We need a slider that carries the motor end of an elbow drive along a flat aluminium strip, 10 by 4.76 mm. It must run freely toward the shoulder and rest against a stop block on the other side when the drive pulls.

Datum: the strip's underside, level with the drive's eye. The eye is 10 mm wide and bored for M4, square to the strip. Its middle lies 13 mm below the underside and its upper face 8 mm below. The drive's housing is 18 mm wide and 15 mm deep. It starts 4.5 mm from the eye on the stop's side and rises 2.5 mm above the eye's face. The stop block meets the slider 8 mm from the eye. Pull is 43 N, along a line 30 mm under the strip. Toward the shoulder there is room for 24 mm from the eye's middle; there the slider meets an 8 mm spacer under the strip at the top of its run. The strip is threaded through before it is mounted. Yearly need: 20.

The pull runs well below the strip, so the slider wants to tip. The couple is about 43 N × 32 mm = 1.4 N m. I make the block 32 mm long, 24 mm of it toward the shoulder, and each end then presses on the strip with about 43 N.

The slot is 10.6 by 5.36 mm, for 0.3 mm of play all round, with 3.2 mm walls beside and above the strip. Below the slot the block reaches down to the eye's face. There a heat-set M4 insert goes into a hole 6.6 mm deep, which leaves 1.1 mm under the strip. A step 2.8 mm high, from 4.2 mm beyond the eye, clears the drive's housing.

I print it in PLA, standing on its shoulder end. The slot is then upright and needs no support, and the layers run round the strip like hoops, so the tipping forces don't split them. The slot's lower mouth has a small lead-in.

The part in CadQuery (millimetres):

```python
"""Rail carriage."""

import cadquery as cq

LEAD_IN = 0.4
INSERT_D = 5
INSERT_HOLE_DEPTH = 6.6
REAR_EYE_W = 10
HOUSING_FROM = 4.5
HOUSING_W = 15
RAIL_W = 10
RAIL_T = 4.76
RAIL_PLAY = 0.3
RAIL_ROUND = 1.5
SPACER_L = 18
CARRIAGE_W = 17
CARRIAGE_WALL = 3.5
CARRIAGE_ABOVE = 24
CARRIAGE_BELOW = 8
RAIL_STANDOFF = SPACER_L - REAR_EYE_W / 2
CARRIAGE_SEAT = cq.Plane(
    origin=(0, 0, REAR_EYE_W / 2 - RAIL_STANDOFF), xDir=(1, 0, 0), normal=(0, 0, -1)
)


def cut_insert_hole(body, plane, d, depth):
    return (
        body.copyWorkplane(cq.Workplane(plane))
        .pushPoints([(0, 0)])
        .cskHole(d, d + 2 * LEAD_IN, 90, depth)
    )


def rail_block(start, end, low, high, lift=0):
    """A block on the rail, with the slot that the rail runs in."""
    slot = (
        cq.Workplane("YZ", origin=(start, 0, RAIL_T / 2 + lift))
        .rect(RAIL_W + 2 * RAIL_PLAY, RAIL_T + 2 * RAIL_PLAY)
        .extrude(end - start)
    )
    return (
        cq.Workplane("XY", origin=(start, 0, low))
        .box(end - start, CARRIAGE_W, high - low, centered=(False, True, False))
        .edges("|X")
        .fillet(RAIL_ROUND)
        .cut(slot)
    )


low = CARRIAGE_SEAT.origin.z
part = rail_block(-CARRIAGE_ABOVE, CARRIAGE_BELOW, low, RAIL_T + CARRIAGE_WALL)
slot_mouth = part.faces(">X").val().innerWires()[0]
part = part.newObject(slot_mouth.Edges()).chamfer(LEAD_IN)

# room for the actuator's housing
housing = cq.Workplane("XY", origin=(HOUSING_FROM - RAIL_PLAY, 0, low)).box(
    CARRIAGE_BELOW,
    CARRIAGE_W,
    (HOUSING_W - REAR_EYE_W) / 2 + RAIL_PLAY,
    centered=(False, True, False),
)
part = part.cut(housing)

result = cut_insert_hole(part, CARRIAGE_SEAT, INSERT_D, INSERT_HOLE_DEPTH)
```
